Each motor pad of a quadcopter needs a shoe that takes landings and scrapes. From the motor's axis, with x outward, half the pad's outline runs (−11.8, 6.1), (−15.2, 10.3), (−6.3, 10.9), (−1.3, 8.3), (8, 13.2), (20.9, 12), (11.5, 6.3), (31, 0), and the other half mirrors it. Its points are rounded to 0.6 mm, and its inside corners to 1.1 mm. A neck 9 to 12 mm wide joins it to the arm. The pad lies from 4.5 to 9.5 mm above the ground, with a 0.5 mm bevel on top. It is hollow below, up to a 1.2 mm floor inside a 1 mm rim. The motor sits on top, and its four M3 screws come from below at a radius of 8 to 9.5 mm, 45 degrees off x. They may enter it by 3.5 mm, and must clamp it firmly. Landings reach 100 N. Yearly need: 1,200.

The shoe has to stretch on and survive concrete, so it is moulded in TPU of 95 Shore A. Its inside is 0.15 mm a side smaller than the pad, and a lip closes over the bevel. The rim stops 0.1 mm below the motor's base, so the motor sits on metal.

The lip alone would peel off in a scrape. Two hollow bosses therefore rise into the pad, and the outer motor screws trap their 1.2 mm crowns against its floor. An M3 × 5 then enters the motor by 2.6 mm. TPU creeps, so these two screws soon lose their tension: they hold the shoe, not the motor, and need medium threadlocker to stay in. The inner two screws pass through 6 mm ways and clamp metal on metal. They alone hold the motor firmly: tightened to 500 N each, they press it down with 1,000 N, against 15 N of thrust. They need the same threadlocker, or the rotor's shaking can loosen them and free the motor.

The sole is hollow above a 0.8 mm skin, with ribs under the pad's rim, which saves weight and evens the walls. The flanks bulge to a ridge 4 mm up, 2.7 mm outside the pad. That takes the scrapes, and is where the mould parts.

CAD program (CadQuery, mm):

```python
"""Arm guard. A shoe that is stretched round the motor pad. Its lip snaps over the bevel, and two motor screws trap it. Its origin lies on the rotor's axis."""

import math
import cadquery as cq

SOLE_T = 4.5
ARM_T = 5
ARM_Z = SOLE_T
MAIN_Z = ARM_Z + ARM_T
MOTOR_X, MOTOR_Y = 81, 95
REACH = math.hypot(MOTOR_X, MOTOR_Y)
MOTOR_PATTERNS = (16, 19)  # 22xx and 23xx motor bases, M3
SLOT_R, SLOT_L = sum(MOTOR_PATTERNS) / 4, (MOTOR_PATTERNS[1] - MOTOR_PATTERNS[0]) / 2
M3_CLEAR = 3.2
INNER_R = 1.1  # inside corners of arms and plates, for a 2 mm cutter
BLEND_R, BLEND_ANGLE = 9, 30  # hollow bends of an edge that turn by less than this angle
ARM_POINT_R = 0.6  # blunts every point that is sharper than a right angle
BARB = [(-41.5, 4.1), (-43.2, 6.9), (-36.4, 7), (-31.5, 4.5)]
PAD = [(-11.8, 6.1), (-15.2, 10.3), (-6.3, 10.9), (-1.3, 8.3), (8, 13.2), (20.9, 12), (11.5, 6.3), (31, 0)]
ARM_BEVEL = 0.5  # round its upper face; the guard's lip closes over it
PAD_FLOOR = 1.2  # the heads of the two inner motor screws, M3 x 4, bear on it, metal on metal; it is all the depth that the pad's openings have
GUARD_TOP = MAIN_Z - 0.1  # its rim stays under the motor's base
GUARD_LEVELS = [(0, 0.8, 0.8), (4, 2.7, 2.3), (GUARD_TOP, 1.25, 2)]
GUARD_TIP = 0.4  # half width of its blunted points
GUARD_BITE = 0.15  # a side: it is stretched on by 0.3
GUARD_FLOOR, GUARD_RIB_D = 0.8, 2.2  # hollow under the pad, whose rim stands on ribs at its flanks
GUARD_WAY = 6  # the heads of the motor screws pass through the sole
BOSS_WALL, BOSS_CROWN = 0.7, 1.2  # two hollow bosses rise to the pad's floor, where the outer motor screws, M3 x 5, trap their crowns
BOSS_TOP = MAIN_Z - PAD_FLOOR
BOSS_SEAT = BOSS_TOP - BOSS_CROWN
DRAFT = 1


def flipped(points):
    """The same points on the right side."""
    return [(x, -y) for x, y in points]


def whole(half):
    """A left half outline, drawn toward +X, closed by its mirror image; counter-clockwise."""
    return flipped(half) + [(x, y) for x, y in reversed(half) if y]


def pairs(*places):
    return [(x, side * y) for x, y in places for side in (1, -1)]


def corners(points):
    """Each corner of an outline, with the unit vectors that lead into it and out of it."""
    v = [cq.Vector(p) for p in points]
    return [(b, (b - a).normalized(), (c - b).normalized()) for a, b, c in zip(v[-1:] + v, v, v[1:] + v[:1])]


def routed(points, blunt):
    """A counter-clockwise outline as a cutter leaves it: round where the sheet has an inside corner, and blunt at its points."""
    outline = cq.Face.makeFromWires(cq.Wire.makePolygon([cq.Vector(p) for p in points], close=True))
    for p, come, go in corners(points):
        corner = min(outline.Vertices(), key=lambda v: (v.Center() - p).Length)
        turn = math.degrees(come.getAngle(go))
        if come.cross(go).z <= 0:
            outline = outline.fillet2D(BLEND_R if turn < BLEND_ANGLE else INNER_R, [corner])
        elif round(turn) > 90:
            outline = outline.fillet2D(blunt, [corner])
    return outline.outerWire()


def motor_slots(width, count=4):
    """The first two are the outer pair."""
    return cq.Workplane("XY").polarArray(SLOT_R, -45, 90, count, fill=False).slot2D(SLOT_L + width, width)


def guard_level(z, out, behind):
    """The pad's outline moved outward, with mitred corners and blunted points."""
    points = []
    for p, come, go in corners(whole(PAD)):
        # the three edges of the heel end at the neck
        first, second = (behind if p.x < 0 and abs(way.y) > abs(way.x) else out for way in (come, go))
        mitre = p + (come * second - go * first) * (1 / come.cross(go).z)
        if come.cross(go).z > 0 and come.dot(go) < 0:
            back = 2 * GUARD_TIP / (come + go).Length
            points += [mitre - come * back, mitre + go * back]
        else:
            points.append(mitre)
    return cq.Wire.makePolygon([cq.Vector(p.x, p.y, z) for p in points], close=True)


def guard_room():
    """The guard's inside: the pad and its neck, less the stretch, and the hollow under the pad."""
    pad = routed(whole(BARB[-1:] + PAD), blunt=ARM_POINT_R)
    under_neck = (
        cq.Workplane("XY", origin=(PAD[0][0] - REACH, 0, 0))
        .box(REACH, 2 * PAD[0][1] + 1, SOLE_T, centered=(False, True, False))
    )
    return (
        cq.Workplane("XY")
        .add(pad.offset2D(-GUARD_BITE))
        .toPending()
        .extrude(GUARD_TOP - GUARD_FLOOR)
        .translate((0, 0, GUARD_FLOOR))
        .faces(">Z")
        .edges()
        .chamfer(GUARD_TOP - (MAIN_Z - ARM_BEVEL))
        .cut(under_neck)
    )


BOSS_MOUTH = GUARD_WAY + 2 * BOSS_SEAT * math.tan(math.radians(DRAFT))


def boss_bores():
    """The ways of the outer motor screws: for their heads up to the crowns, and for their shanks through them."""
    heads = motor_slots(BOSS_MOUTH, 2).extrude(BOSS_SEAT, taper=DRAFT)
    return heads.union(motor_slots(M3_CLEAR, 2).extrude(BOSS_TOP))


flanks = [((a[0] + b[0]) / 2, (a[1] + b[1]) / 2) for a, b in zip(PAD[1:], PAD[2:])]
del flanks[2]  # here the boss bears the pad, in place of a rib
ribs = (
    cq.Workplane("XY", origin=(0, 0, GUARD_FLOOR))
    .pushPoints(pairs(*flanks))
    .circle(GUARD_RIB_D / 2)
    .extrude(SOLE_T - GUARD_FLOOR)
)
guard = (
    cq.Workplane(obj=cq.Solid.makeLoft([guard_level(*level) for level in GUARD_LEVELS], True))
    .cut(guard_room())
    .union(ribs)
    .cut(motor_slots(GUARD_WAY).extrude(SOLE_T))
    .union(motor_slots(BOSS_MOUTH + 2 * BOSS_WALL, 2).extrude(BOSS_TOP, taper=DRAFT))
    .cut(boss_bores())
)

result = guard
```
